A robot thumb swings on two small ball bearings, and this axle joins them to its plastic turntable. Heights are from the turntable's underside, upward positive.

- Turntable: an 8 mm hole up to 7.8 mm, with a recess 10.4 mm wide and 1.2 mm deep below. The axle must neither turn nor pull through.
- Bearings: 4 mm bore, inner rings 5.6 mm across outside. The upper one's top face is at -0.5 mm, the lower one's bottom face at -14.5 mm.
- An M3 lock nut, 4 mm high, goes below and must set the end play without shims.
- From above, an M3 screw ending at 2.8 mm draws the thumb's housing onto the turntable's top at 7.8 mm.
- Worst load: a knock of 10 N along the axis direction, 122 mm out.
- 100 a year, dry rooms.

The knock bends the axle most at the upper bearing: 10 N x 122 mm = 1.2 N m. On a 4 mm journal that is about 195 MPa, so I use 42CrMo4, turned and blackened.

All steps are round, and the axle is one piece. A knurled hub of 8.08 mm presses into the turntable up to a 10 mm collar, which sits in the recess and takes the upward pull of the housing's screw. The hub ends at 7.3 mm, below the turntable's top, so that screw clamps the housing and does not bottom on steel. Its M3 thread is 5.3 mm deep.

Below the collar, a 5.4 mm step touches only the upper inner ring. The 3.99 mm journal stops 1.3 mm inside the lower ring. The nut therefore bears on the ring and not on a shoulder, and tightening it takes up the play.

The part in OpenSCAD (millimetres):

```openscad
// Swing axle. One piece through both bearings. The housing's screw clamps the turntable onto its collar

$fn = 96;

LEAD_IN = 0.3;
RAIL_TOP = 7.8;
BEARING_D = 4;
BEARING_W = 4;
BEARING_TOP = -0.5;
BEARING_SPAN = 10;
BEARING_FOOT = BEARING_TOP - BEARING_SPAN - BEARING_W;

// the hub is knurled, and larger than its hole by the grip
AXLE_COLLAR = [10, 1.2];
AXLE_HUB = 8;
AXLE_GRIP = 0.08;
AXLE_STEP = 5.4;
AXLE_PLAY = 0.01;

// the journal ends inside the lower ring, so that the nut sets the end play
AXLE_THREAD = 3;
AXLE_RELIEF = [2.3, 1.3];
AXLE_TAKE_UP = 1.3;
AXLE_END = BEARING_FOOT - 5;

// tapped M3 for the housing's screw: the thread's depth, the drill and its depth
AXLE_TOP = RAIL_TOP - 0.5;
AXLE_TAP = 5.3;
AXLE_DRILL = [2.5, 6.2];

// Radius and height of the swing axle's corners, from its thread up to its hub.
function axle_profile() =
    let (
        journal = (BEARING_D - AXLE_PLAY) / 2,
        hub = (AXLE_HUB + AXLE_GRIP) / 2,
        collar = AXLE_COLLAR[0] / 2,
        thread = AXLE_THREAD / 2,
        relief = AXLE_RELIEF[0] / 2,
        start = BEARING_FOOT + AXLE_TAKE_UP,
        seat = AXLE_COLLAR[1]
    )
    [
        [thread - 0.4, AXLE_END],
        [thread, AXLE_END + 0.4],
        [thread, start - AXLE_RELIEF[1]],
        [relief, start - AXLE_RELIEF[1]],
        [relief, start],
        [journal - LEAD_IN, start],
        [journal, start + LEAD_IN],
        [journal, BEARING_TOP],
        [AXLE_STEP / 2, BEARING_TOP],
        [AXLE_STEP / 2, 0],
        [collar, 0],
        [collar, seat],
        [hub, seat],
        [hub, AXLE_TOP - LEAD_IN],
        [hub - LEAD_IN, AXLE_TOP]
    ];

drill = AXLE_DRILL[0];
depth = AXLE_DRILL[1];
tapped = AXLE_TOP - AXLE_TAP;
bore = [
    [AXLE_THREAD / 2, AXLE_TOP],
    [AXLE_THREAD / 2, tapped],
    [drill / 2, tapped],
    [drill / 2, AXLE_TOP - depth],
    [0, AXLE_TOP - depth - 0.3 * drill]
];

rotate_extrude()
    polygon(concat([[0, AXLE_END]], axle_profile(), bore));
```
